The pitch axis of a walking robot's ankle needs a shaft that joins the shin's fork to the cross between its cheeks, under a load of up to 8 kN across it when the robot pushes off. From one side to the other it passes a cheek 5.95 mm thick at the bore, a bearing ball 9 mm wide, a spacer of 18 mm, the second ball and the second cheek, all bored 10 mm and all to be clamped together; the cheeks stand 36.1 mm apart, which leaves the balls and the spacer 0.1 mm of play until the cheeks are drawn in; outside each cheek is a round recess of Ø18.2 × 3 mm that nothing may stand out of, and on one side a Ø18 cap, 3 mm thick, with a countersunk M5x12 screw is at hand. 120 are needed a year.

The stack is 5.95 + 9 + 18 + 9 + 5.95 = 47.9 mm long, and 48 mm before the cheeks are drawn in. I make the shaft with a head at one end, Ø18 × 3 mm to fill its recess, and let the cap close the other. Under the head it is 47 mm long. The missing 1 mm is there to make the screw pull the cap on to the cheek and clamp the whole stack, so that the balls cannot creep on the shaft. The cheeks use up 0.1 mm, and each ball may be 0.12 mm narrower than its nominal 9 mm, so the stack can be only 47.66 mm long. On a shaft of 47.85 mm the cap would then stop on the shaft's end with 0.19 mm of play left. One of 47.5 mm would leave a gap of 0.16 mm, which an error of 0.1 mm on each of the shaft, the spacer and the two cheeks could use up. At 47 mm the gap is 0.66 mm, and still 0.26 mm after those errors. The full shank reaches 4 mm into the second cheek.

Half the load, 4 kN, crosses from ball to cheek on each side. Their middles are 7.5 mm apart, so the bending is at most 30 N m. The thread reaches in under one ball and leaves 92 mm³ there, which gives about 326 MPa. That calls for a heat-treatable steel, 42CrMo4. It is turned in one piece with its head.

The shank is 9.99 mm, to slide through all five bores, with a 1 mm chamfer to find them. The M5 thread is 12 mm deep, for the 9 mm of screw that pass the cap.

The part in FreeCAD (millimetres):

```python
"""Ankle shaft. The pitch axis. With its cap it clamps the fork's cheeks, both balls and the spacer between them."""

import FreeCAD as App
import Part
from FreeCAD import Vector

SLIDE = 0.01
SHAFT_GAP = 1  # from the shaft's end to the cap before the cheeks are drawn in: it leaves the stack to take the pull of the screw, be the balls 0.12 narrow
PLAIN_BEARING = (10, 19, 6, 9, 16)  # ISO 12240-1 GE10C: bore, outside, width of the outer and of the inner ring, ball
FORK = (18, 27, 35)  # inside, outside, crown above the ankle
PIN_CAP = (18, 3)

(head, thick), r = PIN_CAP, (PLAIN_BEARING[0] - SLIDE) / 2
end = 2 * FORK[1] - thick - SHAFT_GAP

# (radius, level) corners, with a 0.3 chamfer on the head and a 1 mm chamfer on the shaft's end
corners = [
    (0, 0),
    (head / 2 - 0.3, 0),
    (head / 2, 0.3),
    (head / 2, thick),
    (r, thick),
    (r, end - 1),
    (r - 1, end),
    (0, end),
    (0, 0),
]
section = Part.Face(Part.makePolygon([Vector(x, 0, z) for x, z in corners]))
part = section.revolve(Vector(0, 0, 0), Vector(0, 0, 1), 360)
part = part.cut(Part.makeCylinder(5 / 2, 12, Vector(0, 0, end - 12)))

result = part
Part.show(result)
```
